Lower half of a toy quadcopter's body; 100,000 a year, as light as possible. Datum: body centre, closing plane z 0, arms at 45°, rotor axes 123.7 mm out.

Upper half: same outline, waist 75, arms 17.4, pods 28.4; one screw per arm, 50 out.

Pods, measured outward and across from the axis: carrier plate seats at z −1; its tube and the 8.5 mm motor, 11.25 inboard, pass through. Cover and carrier screws (−10.2, ±8.4), lug screw (13, 0), guard screws (7, ±6.1), 2.7 mm pegs (2, ±9.1). Cover and guard bear at z −5.7. Lift 0.42 N.

Lamps: 24 x 7.6, 83.5 out, screws 31 apart.

Belly: pack 43 x 25.5 x 7.5, plug 13 long; 1 mm door at z −16.6, hinge y 32, z −18.5; its latch, 12 wide, catches the bay's rear wall at z −11.4. Skid screws (±21.5, ±29), z −15.2.

Board: underside z −2.8, grommets 32.6 apart, bore 3; 40 square, with a notch of radius 1.6 in its edge at (5.5, 20). Switch: rear waist, 8.6 wide.

Lightness and one piece that carries everything point to a thin moulding. Polypropylene is light and flows far: from the middle to a pod's end is 141 mm, 176 times the 0.8 mm wall. It is fed at the centre of the bay's ceiling, equally far from all pods. The sprue is then drilled out, leaving a 3.5 mm hole, so no stub can meet the soft pack.

The bay has ribs and a partition that leave a pocket of 43.5 x 26 mm, with the plug behind it. Four 3 mm posts pass through the board's grommets and stop its screws, which fixes the squeeze. A thinner pin stands in the notch of the board's edge and lets the board in one way round only. 

Under each pod, small bosses end at z −5.7 as seats for cover and guard. Eleven tongues, 1.5 mm high, stand 0.15 mm inside the upper half's wall and align it.

The part in CadQuery (millimetres):

```python
"""Lower shell."""

import math
import cadquery as cq

ROTOR_PITCH = 175
ARM = ROTOR_PITCH / math.sqrt(2)
ARM_ANGLES = {"front right": 45, "front left": 135, "rear left": 225, "rear right": 315}
WAIST = 75
POD_R = 14.2
WALL = 0.8
DRAFT = 0.7
ARM_WIDTH = [(50, 13.6), (60, 11.6), (70, 10.2), (80, 9.3), (92, 8.6), (104, 9), (117, POD_R), (130, POD_R)]  # u, half width
BELLY = [(0, 16), (30, 16), (58, 8.6), (78, 6.6), (104, 5.4), (130, 5.4)]  # radius, depth
FULLNESS = [(0, 3), (95, 3), (110, 5), (130, 5)]
SKIN_SPANS = [(0, 42, 8), (42, 92, 7), (92, ARM, 8)]  # lofts: from u, to u, sections
LUG_U, LUG_R, LUG_H = 13, 4.2, 4.9
VENT_U, VENT_PITCH, VENTS, VENT_W, VENT_V, VENT_SILL = 54.5, 4.3, 4, 2, 7.3, 1.6
PILOT_D = 1.3
CLEAR_D = 1.9
BOSS_D = 3.6
HEAD_ROOM_D = 3.8
ROOT_U = 50
ROOT_SEAT = -1.5
NECK_SCREWS = [(-10.2, 8.4), (-10.2, -8.4)]  # they clamp motor cover, carrier and both shells
LUG_SEAT, LUG_PAD_D = -2.5, 5.6  # the third screw of a pod is sunk in its lug, clear of the guard
SOLE = -5.7  # the pads under a pod, which carry guard and motor cover
GUARD_SCREWS = [(7, 6.1), (7, -6.1)]  # they hold only the guard, and end in the lower shell
PEGS = [(2, 9.1), (2, -9.1)]
SOCKET_D = 2.75
SOCKET_BOSS_D = 4.7
LOCATOR_U, LOCATOR_L, LOCATOR_H = 82, 2.8, 1.5
DECK = 1
COVER_NOSE_R = 4.9
COVER_TAIL_R = 6.3
COVER_TAIL_U = -13.2
LENS_U = 83.5
LENS_L = 24
LENS_W = 7.6
LAMP_SEAT = -0.9
LAMP_SCREW_PITCH = 31
LAMP_PILOT = -5
BAY_W, BAY_FRONT, BAY_REAR, BAY_TOP, BAY_RIM, BAY_CORNER = 28, 30, -30.5, -7.1, -16.6, 1.5
BAY_L, BAY_Y = BAY_FRONT - BAY_REAR, (BAY_FRONT + BAY_REAR) / 2
CELL_T = 7.5
POCKET_W, POCKET_L, PARTITION_W = 26, 43.5, 20  # between the ribs, and up to the partition that keeps the plugs off the pouch: takes the largest such pack, 25.5 x 43
SPRUE_HOLE_D = 3.5  # the sprue is drilled out of the ceiling, so that no stub meets the pouch
DOOR_T = 1
DOOR_RIB_PITCH = 3
HINGE_Y = BAY_FRONT + 2
HINGE_Z = -18.5
HINGE_R = 1.7
HINGE_L = 16.6
KNUCKLE_W = 8
HINGE_PILOT_D = 1.1
LATCH_W = 12
LEDGE = -11.4
BARB_W = 7
PLUG_Y = -16.4
PLUG_L = 6
LEAD_SOCKET_L = 7
PLUG_END = (PLUG_L + LEAD_SOCKET_L) / 2
LEAD_D = 1.3
LEAD_PITCH = 1.4
LEAD_BEND_R = 3.9
LANE_Y = PLUG_Y - 2 * LEAD_BEND_R  # the slack of both leads lies here, between plug and latch
LEAD_X = -PLUG_END - LEAD_BEND_R - LEAD_PITCH / 2  # where the board's pair of leads passes the ceiling
FOOT_X = 21.5
FOOT_Y = 29
FOOT_Z = -15.2
FOOT_PILOT = 5.4
LEG_X = 27
BOARD_W = 40
BOARD_T = 1
BOARD_Z = -2.8
BOARD_HOLE_PITCH = 32.6
BOARD_TOP = BOARD_Z + BOARD_T
DAMPER_BORE = 3
DAMPER_D = 5.6
DAMPER_GAP = 1.1
POST_SEAT = BOARD_Z - DAMPER_GAP
POST_TOP = BOARD_TOP + DAMPER_GAP
POST_PILOT_D = 1.1
POST_PILOT = -7.2
BOARD_KEY = (5.5, BOARD_W / 2)
KEY_D = 2.2
SWITCH_L = 8.6
KNOB = 1.6
SWITCH_TRAVEL = 2
SWITCH_Y = -31.8
SWITCH_BOARD_H = 6


def at(x, y=0):
    return cq.Location((x, y, 0))


def turned(angle):
    return cq.Location((0, 0, 0), (0, 0, 1), angle)


def group(shapes):
    return cq.Workplane().add(list(shapes))


ARMS = [turned(angle) for angle in ARM_ANGLES.values()]
PODS = [arm * at(ARM) for arm in ARMS]
LAMP_SCREWS = [(LENS_U + way * LAMP_SCREW_PITCH / 2, 0) for way in (-1, 1)]
BOARD_HOLES = [(x * BOARD_HOLE_PITCH / 2, y * BOARD_HOLE_PITCH / 2) for x in (-1, 1) for y in (-1, 1)]
FEET = [(x * FOOT_X, y * FOOT_Y) for x in (-1, 1) for y in (-1, 1)]


def along(rows, x, blend=10):
    """The value at x on a line through the rows, whose corners are blended."""
    slopes = [(b[1] - a[1]) / (b[0] - a[0]) for a, b in zip(rows, rows[1:])]
    ramp = lambda t: max(t, 0) + max(blend - abs(t), 0) ** 3 / (6 * blend**2)
    return rows[0][1] + slopes[0] * (x - rows[0][0]) + sum((b - a) * ramp(x - row[0]) for a, b, row in zip(slopes, slopes[1:], rows[1:]))


def ease(x, start, end):
    t = min(max((x - start) / (end - start), 0), 1)
    return t * t * (3 - 2 * t)


def pin(d, start, end):
    return cq.Solid.makeCylinder(d / 2, abs(end - start), cq.Vector(0, 0, start), cq.Vector(0, 0, end - start))


def boss(d, tip, root, draft=DRAFT):
    """A round boss or core pin, d across at the height tip, and drafted toward the height root."""
    height = abs(root - tip)
    return cq.Solid.makeCone(d / 2, d / 2 + height * math.tan(math.radians(draft)), height, cq.Vector(0, 0, tip), cq.Vector(0, 0, root - tip))


def pilot(mouth, floor):
    """The cored hole in which a screw cuts its thread."""
    return boss(PILOT_D - 2 * abs(floor - mouth) * math.tan(math.radians(DRAFT)), floor, mouth)


def pad(length, width, tip, root, corner=0, draft=DRAFT):
    """A rib or block, length x width at the height tip, and drafted toward the height root."""
    grow = abs(root - tip) * math.tan(math.radians(draft))
    base = cq.Workplane(cq.Plane((0, 0, root), (1, 0, 0), (0, 0, tip - root)))
    if corner:
        base = base.placeSketch(cq.Sketch().rect(length + 2 * grow, width + 2 * grow).vertices().fillet(corner + grow))
    else:
        base = base.rect(length + 2 * grow, width + 2 * grow)
    return base.extrude(abs(root - tip), taper=draft).val()


def egg(plane, inset=0.0):
    """The outline round a pod's shaft tube and motor."""
    nose, tail = COVER_NOSE_R - inset, COVER_TAIL_R - inset
    lean = (tail - nose) / -COVER_TAIL_U
    side = math.sqrt(1 - lean**2)
    a, b = (nose * lean, nose * side), (COVER_TAIL_U + tail * lean, tail * side)
    return (
        plane.moveTo(a[0], -a[1])
        .threePointArc((nose, 0), a)
        .lineTo(*b)
        .threePointArc((COVER_TAIL_U - tail, 0), (b[0], -b[1]))
        .close()
    )


def half_width(u):
    """Half an arm's width: a hyperbola through the waist, which runs on into neck and pod."""
    share = ease(u, 55, 75)
    return (1 - share) * WAIST**2 / 8 / max(u, 1e-9) + share * along(ARM_WIDTH, u, 6.5)


def skin_depth(x, y):
    """How far the belly stands from the seam; x runs along the front right arm."""
    u, v, r = max(abs(x), abs(y)), min(abs(x), abs(y)), math.hypot(x, y)
    lean = 0.06  # gives the flanks their draft at the seam
    return along(BELLY, r) * (math.sqrt(1 + lean**2 - (v / half_width(u)) ** along(FULLNESS, r)) - lean) / (math.hypot(1, lean) - lean)


def skin_section(spine, edge, inset):
    """A section from an arm's middle line to the seam."""
    points, step, sweep_angle, count = [], 1e-4, math.radians(86), 12
    for k in range(count + 1):
        share = math.sin(sweep_angle * k / count) / math.sin(sweep_angle)
        x, y = (a + share * (b - a) for a, b in zip(spine, edge))
        normal = cq.Vector(skin_depth(x - step, y) - skin_depth(x + step, y), skin_depth(x, y - step) - skin_depth(x, y + step), 2 * step)
        point = cq.Vector(x, y, skin_depth(x, y)) - normal.normalized() * inset
        points.append(cq.Vector(point.x, point.y, -point.z if k < count else 0))
    return cq.Edge.makeSpline(points, parameters=list(range(count + 1)))


def pod_end(section, hub):
    """The round end of a pod: its last section, turned about the rotor's axis."""
    lines = [cq.Edge.makeLine(section.endPoint(), hub), cq.Edge.makeLine(hub, section.startPoint())]
    profile = cq.Face.makeFromWires(cq.Wire.assembleEdges([section, *lines]))
    end = cq.Solid.revolve(profile, 180, hub, hub + cq.Vector(0, 0, 1))
    return [face for face in end.Faces() if face.geomType() == "REVOLUTION"]


def skin(inset=0.0):
    """The lower half of the body: root, arm and neck are lofted from the waist to each rotor, and closed by a revolve."""
    faces = []
    for turn in (lambda u, v: (u, v), lambda u, v: (-v, u)):
        for start, end, count in SKIN_SPANS:
            sections = []
            for k in range(count + 1):
                even, crowded = k / count, math.sin(math.pi / 2 * k / count) ** 2  # few sections crowd toward the ends, where the lofts meet
                spine = start + (end - start) * (even + (crowded - even) * min(1, 10 / count))
                u = spine + WAIST / math.sqrt(8) * (1 - ease(spine, -60, 75)) / (1 - ease(0, -60, 75))
                sections.append([skin_section(turn(spine, 0), turn(u, way * half_width(u)), inset) for way in (1, -1)])
            span = cq.Solid.makeLoft([cq.Wire.assembleEdges(halves) for halves in sections])
            faces += [face for face in span.Faces() if face.geomType() == "BSPLINE"]
        faces += pod_end(sections[-1][1], cq.Vector(*turn(ARM, 0), 0))
    faces += [face.rotate(cq.Vector(0, 0, 0), cq.Vector(0, 0, 1), 180) for face in faces]
    seam = [edge for face in faces for edge in face.Edges() if edge.Length() > 1 and abs(edge.positionAt(0.5).z) < 1e-4]
    lid = cq.Face.makeFromWires(cq.Wire.combine(seam, 1e-3)[0])
    return cq.Solid.makeSolid(cq.Shell.makeShell([*faces, lid])).rotate(cq.Vector(0, 0, 0), cq.Vector(0, 0, 1), 45)


def lug(inset=0.0):
    dome = cq.Workplane(obj=boss(2 * (LUG_R - inset) - 0.6, inset - LUG_H, 0, 4)).edges("<Z").fillet(3.2 - inset)
    return dome.val().moved(at(LUG_U))


def vents():
    """Four slots in each flank of an arm."""
    slot = pad(VENT_W, 8, -VENT_SILL, -11, 0.7, 1)
    return [slot.moved(at(VENT_U + k * VENT_PITCH, way * (VENT_V + 4))) for k in range(VENTS) for way in (1, -1)]


def switch_ribs():
    """Two ribs that flank the switch, notched for its board."""
    notch = cq.Workplane(origin=(0, SWITCH_Y + BOARD_T / 2, 0)).box(20, BOARD_T + 0.1, SWITCH_BOARD_H).val()
    rib = pad(WALL, 10, 0, -16)
    return [rib.moved(at(way * (SWITCH_L + WALL + 0.2) / 2, SWITCH_Y - 2.7)).cut(notch) for way in (1, -1)]


def knob_slot():
    return pad(KNOB + SWITCH_TRAVEL + 0.8, 4, -(KNOB / 2 + 0.2), 0, draft=5).moved(at(0, -WAIST / 2))


def hinge_lugs():
    profile = (
        cq.Workplane("YZ", origin=(-HINGE_L / 2 - 1, HINGE_Y, HINGE_Z))
        .polyline([(-HINGE_R + 0.05, -HINGE_R), (HINGE_R - 0.05, -HINGE_R), (HINGE_R + 0.6, 10.5), (-HINGE_R - 0.15, 10.5)])
        .close()
        .extrude(HINGE_L + 2)
        .edges("|X")
        .edges("<Z")
        .fillet(0.5)
        .val()
    )
    block = pad((HINGE_L - KNUCKLE_W) / 2 - 0.3, 10, HINGE_Z - HINGE_R - 0.1, -7)
    return [profile.intersect(block.moved(at(way * (HINGE_L + KNUCKLE_W + 0.5) / 4, HINGE_Y))) for way in (1, -1)]


def hinge_bore():
    """The hinge's screw cuts its thread in both lugs, so that it ties them without drawing them onto the knuckle."""
    return cq.Solid.makeCylinder(HINGE_PILOT_D / 2, 2 * HINGE_L, cq.Vector(-HINGE_L, HINGE_Y, HINGE_Z), cq.Vector(1, 0, 0))


def battery_bay():
    """The bay, with ribs that guide the cell and stop the door, and windows in its ceiling."""
    bay = cq.Workplane(obj=pad(BAY_W, BAY_L, BAY_TOP, BAY_RIM - 5, BAY_CORNER).moved(at(0, BAY_Y)))
    rib = pad(4, WALL, BAY_RIM + DOOR_T, BAY_TOP)
    ribs = [rib.moved(at(way * (POCKET_W / 2 + 2.1), y)) for way in (1, -1) for y in (-8, 22)]
    partition = pad(PARTITION_W, WALL - 0.2, BAY_TOP - CELL_T, BAY_TOP).moved(at(0, BAY_FRONT - POCKET_L - WALL / 2))
    # the latch's window, through which the lead's socket goes in, and the necked slot into which its wires snap
    windows = [(0, BAY_REAR + 3.7, LATCH_W + 1, 6), (LEAD_X, LANE_Y, LEAD_PITCH + LEAD_D + 0.4, LEAD_D + 0.3), (LEAD_X + 3, LANE_Y - 0.2, 6, LEAD_D - 0.2)]
    windows += [(way * 7, y, 8, length) for way in (1, -1) for y, length in ((-8, 7), (11, 13))]
    cores = [pad(length, width, BAY_TOP + WALL, BAY_TOP, 0.5).moved(at(x, y)) for x, y, length, width in windows]
    return bay.cut(group([*ribs, partition])).union(group(cores)).val()


def board_post():
    """A boss with crossed ribs, which seat a grommet, and a post that passes through it and stops the screw."""
    post = cq.Workplane(obj=pin(DAMPER_BORE, POST_SEAT, POST_TOP)).edges(">Z").chamfer(0.2)
    ribs = [pad(DAMPER_D, WALL, POST_SEAT, -17), pad(WALL, DAMPER_D, POST_SEAT, -17)]
    return post.union(group([boss(BOSS_D, POST_SEAT, -17), *ribs])).val()


def foot_pads(inset):
    block = pad(LEG_X - FOOT_X + 7.4 - 2 * inset, 7.4 - 2 * inset, FOOT_Z + inset, -9, 3.5 - inset, 8)
    return [block.moved(at(math.copysign((FOOT_X + LEG_X) / 2, x), y)) for x, y in FEET]


def on_pods(shape, places):
    return [shape.moved(pod * at(*place)) for pod in PODS for place in places]


def on_arms(shape, places):
    return [shape.moved(arm * at(*place)) for arm in ARMS for place in places]


LOCATORS = [arm * at(LOCATOR_U) * turned(way * 90) * at(half_width(LOCATOR_U)) for arm in ARMS for way in (1, -1)]
LOCATORS += [turned(angle) * at(WAIST / 2) for angle in (0, 90, 180)]

# the outer body
soles = on_pods(boss(SOCKET_BOSS_D, SOLE, -3.2, 3), NECK_SCREWS + GUARD_SCREWS + PEGS)
soles += on_pods(boss(LUG_PAD_D, SOLE, -3.2, 3), [(LUG_U, 0)])
door_stops = [pad(1.2, 5, BAY_RIM, -4.5).moved(at(k * DOOR_RIB_PITCH, HINGE_Y + 1.6)) for k in (-1, 0, 1)]
bay_wall = pad(BAY_W + 2.2, BAY_L + 2.2, BAY_RIM, -9, BAY_CORNER + 1.1, 6).moved(at(0, BAY_Y))
outer = (
    cq.Workplane(obj=skin())
    .union(group([*on_pods(lug(), [(0, 0)]), *foot_pads(0), bay_wall]))
    .union(group([*soles, *hinge_lugs(), *door_stops]))
)

# the room in it
bosses = on_pods(boss(BOSS_D, -DECK, -7), NECK_SCREWS + GUARD_SCREWS)
bosses += on_pods(boss(2 * LUG_R - 1.2, -DECK, -7), [(LUG_U, 0)])
bosses += on_pods(boss(SOCKET_BOSS_D - 0.2, -DECK, -7), PEGS)
bosses += on_arms(boss(HEAD_ROOM_D + 2 * WALL, 0, -14), [(ROOT_U, 0)])
bosses += on_arms(boss(BOSS_D, LAMP_SEAT, -10), LAMP_SCREWS)
bosses += [board_post().moved(at(*place)) for place in BOARD_HOLES]
bosses += [boss(KEY_D, POST_TOP, BAY_TOP).moved(at(*BOARD_KEY))]
bosses += [boss(BOSS_D, FOOT_Z + FOOT_PILOT, FOOT_Z).moved(at(*place)) for place in FEET]
ribs = [pad(2 * LOCATOR_L, WALL, 0, -14).moved(place) for place in LOCATORS]
bay_room = pad(BAY_W + 2 * WALL, BAY_L + 2 * WALL, BAY_TOP + WALL, -17, BAY_CORNER + WALL).moved(at(0, BAY_Y))
pilots = on_arms(pilot(LAMP_SEAT, LAMP_PILOT), LAMP_SCREWS)
pilots += [pin(POST_PILOT_D, POST_TOP, POST_PILOT).moved(at(*place)) for place in BOARD_HOLES]
lug_cores = [pad(2.2, 2.2, HINGE_Z + HINGE_R, -7).moved(at(way * (HINGE_L + KNUCKLE_W + 0.5) / 4, HINGE_Y + 0.15)) for way in (1, -1)]
latch_core = pad(BARB_W + 1, 7, LEDGE, BAY_TOP + WALL).moved(at(0, BAY_REAR + 2.3))
room = (
    cq.Workplane(obj=skin(WALL))
    .union(group([*on_pods(lug(WALL), [(0, 0)]), *foot_pads(WALL), knob_slot()]))
    .cut(group([*bosses, *ribs, *switch_ribs(), bay_room]))
    .union(group([*pilots, *lug_cores, latch_core]))
)

# what is cut in from outside
pod_window = egg(cq.Workplane(origin=(0, 0, -3)), -0.15).extrude(-5).val()
openings = [battery_bay(), *on_pods(pod_window, [(0, 0)])]
openings += [slot.moved(arm) for arm in ARMS for slot in vents()]
openings += on_arms(pad(LENS_L + 0.2, LENS_W + 0.2, -3.5, -10, LENS_W / 2), [(LENS_U, 0)])
openings += on_pods(boss(CLEAR_D, -DECK, -8), NECK_SCREWS)
openings += on_pods(boss(HEAD_ROOM_D, LUG_SEAT, -8).fuse(pin(CLEAR_D, -DECK, LUG_SEAT)), [(LUG_U, 0)])
openings += on_pods(pilot(SOLE - 1, -DECK), GUARD_SCREWS)
openings += on_pods(boss(SOCKET_D, -DECK, -8), PEGS)
openings += on_arms(boss(HEAD_ROOM_D, ROOT_SEAT, -14).fuse(pin(CLEAR_D, 0, ROOT_SEAT)), [(ROOT_U, 0)])
openings += [pilot(FOOT_Z - 1, FOOT_Z + FOOT_PILOT).moved(at(*place)) for place in FEET]
openings += [hinge_bore(), pin(SPRUE_HOLE_D, BAY_TOP - 1, BAY_TOP + WALL + 1)]

# the tongues that locate the upper shell
tongue = (
    cq.Workplane("XZ", origin=(0, WALL / 2, 0))
    .polyline([(-LOCATOR_L, 0), (-WALL - 0.15, 0), (-WALL - 0.75, LOCATOR_H), (-LOCATOR_L + 0.1, LOCATOR_H)])
    .close()
    .extrude(WALL)
    .val()
)

result = outer.cut(room.solids()).cut(group(openings)).union(group(tongue.moved(place) for place in LOCATORS))
```
